Please protect the signal lamp on top of our coil tong's hood. Slings and hooks swing past it; assume a sideways knock of 500 N at the top of whatever you design.

The lamp stands on a flat 5 mm steel lid. Zero is the lid's surface at the lamp's axis. Its base is 130 mm across, the lens 104 mm, and the top is at 148 mm. The lens screws on over 10 mm. The base has a stub that reaches 16 mm down through the lid, and the fitter must be able to lift the whole lamp out and away without removing the guard. The light has to be seen from the front and from both sides. The lid ends 65 mm in front of the axis. Ten are needed each year, painted with the lid.

A cage would hide the light and trap the lamp. One hoop over it is enough, since slings come from above or the side. I bend 50 × 5 mm flat bar to a U and weld its two ends to the lid.

Inside, the hoop is 150 mm wide, which clears the base by 10 mm each side. It stands 175 mm high, with its underside at 170 mm, 22 mm above the lamp. That gap serves the fitter: the lens needs 10 mm to unscrew and the stub 16 mm to leave the lid, after which the lamp slides out through the open front.

A 500 N knock across the hoop is shared by two uprights, built in below and nearly so above. Each sees a little over 250 N × 87 mm = 22 N m, or about 120 MPa, well below the yield of S235. The bends have an 8 mm inner radius, which 5 mm bar takes without cracking. A 50 mm width leaves just over half of the lens in view from the sides, and the uprights hide none of it from the front.

The part in CadQuery (millimetres):

```python
"""Lamp guard, drawn upside down: the outside of its top lies on z = 0, and the ends that are welded to the lid are at z = 175."""

import cadquery as cq

HOOD_T = 5
HOOD_BEND_R = 8
GUARD = (160, 175, 50)

width, height, depth = GUARD

inside = (
    cq.Workplane("XY", origin=(0, 0, HOOD_T))
    .box(width - 2 * HOOD_T, depth, height - HOOD_T, centered=(True, True, False))
    .edges("|Y and <Z")
    .fillet(HOOD_BEND_R)
)

result = (
    cq.Workplane("XY")
    .box(width, depth, height, centered=(True, True, False))
    .edges("|Y and <Z")
    .fillet(HOOD_BEND_R + HOOD_T)
    .cut(inside)
)
```
